The housing holds a robot wrist's gear and output bearings and fixes the wrist to the forearm. Datum: wrist axis on the rear face, z toward the bat, mm.

- Rear: a 48 mm square motor housing with a 40 mm spigot, 1.5 long; M3 screws at (±19.5, ±19.5) enter by 8.
- Gear ring, 40 across, from z = 6 to 11; six M2.5 × 10 screws on a 35 circle pass its 5 mm. Its cup and a nut, up to 27.8 across, turn as far as z = 33.
- Two bearings 20 × 32 × 7 and a spacer fill z = 33 to 51. A 3 mm plate on M3 × 8 screws at (±19.5, ±19.5) must clamp their outer rings.
- Forearm link on the face y = 24: M4 screws at x = ±19, z = 17 and 35, entering by 8; 4 mm dowels, 5 proud, at x = 0, z = 18 and 38.
- Zero-setting pin, 3 mm, in the face y = -24 at z = 23.
- Bat: 40 N sideways at z = 246. Full swing: up to 220 N along z. Wrist torque: 8.3 N m.
- 100 a year.

Gear and bearings must run on one axis and everything else bolts to flat sides, so this is a milled block of 6061, 48 mm square like the motor housing.

From the rear, a 40 mm bore takes spigot and gear ring and ends in a step at z = 11. A 30 mm bore then clears the cup and nut by more than 1 mm. From the front, a 32 mm seat runs in to z = 33.

The block ends at z = 50.7. The bearings stand 0.3 mm proud, so the front plate presses on their rings and not on the housing.

At 8.3 N m, each of the six gear screws sees about 79 N. The bat's 40 N acts 218 mm from the middle of the dowels, or 8.7 N m. Over their 20 mm spacing that is 436 N. With half of the 40 N and half of the swing's 220 N added, a 4 mm pin sees about 37 MPa. Their holes are 4.02 mm, so the housing slips on.

The M4 holes lie between the ends of the front and rear M3 holes and meet neither.

CAD program (FreeCAD, mm):

```python
"""Wrist gear housing. Here z runs from the elbow axis, so the rear face, the brief's z = 0, lies at z = 112."""

import math
import FreeCAD as App
import Part
from FreeCAD import Vector

Y = Vector(0, 1, 0)
Z = Vector(0, 0, 1)
BEARING_6804 = (20, 23.8, 24.3, 32, 7)
LEAD_IN = 0.5
DOWEL_PLAY = 0.02  # oversize of a hole that slips over an m6 dowel
ZERO_D = 3
ZERO_DEPTH = 5
WRIST_ZERO_Z = (135, 175)
LINK_Z = 24
LINK_T = 8
WRIST_BLOCK = 48
WRIST_CORNER = 4
WRIST_SCREWS = 19.5
WRIST_PILOT = 40
WRIST_CAP_Z = 80
WRIST_GEAR_Z = 112
WRIST_END = 163
RETAINER_GAP = 0.3  # the bearings stand proud of the gear housing, so the retainer clamps their outer rings
WRIST_GEAR_END = WRIST_END - RETAINER_GAP
WRIST_BEARINGS_Z = (145, 156)
SPLINE_Z = 118
SPLINE_W = 5
SPLINE_PCD = 35
RETAINER_T = 3
PITCH = {2: 0.4, 2.5: 0.45, 3: 0.5, 4: 0.7, 5: 0.8, 6: 1, 8: 1.25, 10: 1.5, 16: 2}


class Screws:
    """A set of like screws. at: where they enter the threaded piece; way: toward their heads; grip: what they clamp."""

    def __init__(self, d, length, grip, way, at):
        self.d = d
        self.length = length
        self.grip = grip
        self.way = way
        self.at = at


def circle(pcd, count, z, start=0):
    angles = [math.radians(start + 360 * k / count) for k in range(count)]
    return [Vector(pcd / 2 * math.cos(a), pcd / 2 * math.sin(a), z) for a in angles]


def corners(x, y, z=0):
    return [Vector(i * x, j * y, z) for i in (-1, 1) for j in (-1, 1)]


LINK_SCREWS = Screws(4, 16, LINK_T, Y, [Vector(x, LINK_Z, z) for z in (129, 147) for x in (-19, 19)])
LINK_DOWELS = [Vector(0, LINK_Z, 130), Vector(0, LINK_Z, 150)]
WRIST_MOTOR_SCREWS = Screws(3, 40, WRIST_GEAR_Z - WRIST_CAP_Z, -Z, corners(WRIST_SCREWS, WRIST_SCREWS, WRIST_GEAR_Z))
RETAINER_SCREWS = Screws(3, 8, RETAINER_T + RETAINER_GAP, Z, corners(WRIST_SCREWS, WRIST_SCREWS, WRIST_GEAR_END))
SPLINE_SCREWS = Screws(2.5, 10, SPLINE_W, -Z, circle(SPLINE_PCD, 6, SPLINE_Z + SPLINE_W))


def slab(length, width, radius, start, end):
    box = Part.makeBox(length, width, end - start, Vector(-length / 2, -width / 2, start))
    return box.makeFillet(radius, [e for e in box.Edges if e.BoundBox.ZLength > (end - start) / 2])


def bore(d, start, end):
    return Part.makeCylinder(d / 2, end - start, Vector(0, 0, start))


def mouth(d, z, inward):
    """A bore's lead-in at z, from outside to inside; inward: 1 if the bore runs up from there, else -1."""
    return Part.makeCone(d / 2 + LEAD_IN, d / 2, LEAD_IN, Vector(0, 0, z), Z * inward)


def drilled(at, way, d, depth, wider):
    """A blind hole against way, with its drill point; wider: the diameter and depth to which it is tapped or reamed."""
    return [
        Part.makeCylinder(wider[0] / 2, wider[1], at, -way),
        Part.makeCylinder(d / 2, depth, at, -way),
        Part.makeCone(d / 2, 0, 0.3 * d, at - way * depth, -way),
    ]


def reamed(at, way, d, depth):
    return drilled(at, way, round(d) - 0.2, depth + 1, (d, depth))


def thread_depth(screws):
    return math.ceil(screws.length - screws.grip + 1.5 * PITCH[screws.d])


def tapped_holes(screws):
    pitch, depth = PITCH[screws.d], thread_depth(screws)
    holes = []
    for p in screws.at:
        holes += drilled(p, screws.way, screws.d - pitch, depth + 3 * pitch, (screws.d, depth))
    return holes


def zero_hole(at, way):
    return reamed(at, way, ZERO_D, ZERO_DEPTH)


def wrist_block(start, end):
    return slab(WRIST_BLOCK, WRIST_BLOCK, WRIST_CORNER, start, end)


seat, floor = BEARING_6804[3], SPLINE_Z + SPLINE_W
housing = wrist_block(WRIST_GEAR_Z, WRIST_GEAR_END)
housing = housing.cut([
    mouth(WRIST_PILOT, WRIST_GEAR_Z, 1),
    bore(WRIST_PILOT, WRIST_GEAR_Z, floor),
    bore(seat - 2, floor, WRIST_BEARINGS_Z[0]),
    bore(seat, WRIST_BEARINGS_Z[0], WRIST_GEAR_END),
    mouth(seat, WRIST_GEAR_END, -1),
])
for screws in (WRIST_MOTOR_SCREWS, RETAINER_SCREWS, SPLINE_SCREWS, LINK_SCREWS):
    housing = housing.cut(tapped_holes(screws))
for at in LINK_DOWELS:
    housing = housing.cut(drilled(at, Y, 3.8, 6, (4 + DOWEL_PLAY, 5.5)))
housing = housing.cut(zero_hole(Vector(0, -WRIST_BLOCK / 2, WRIST_ZERO_Z[0]), -Y))

result = housing.removeSplitter()
Part.show(result)
```
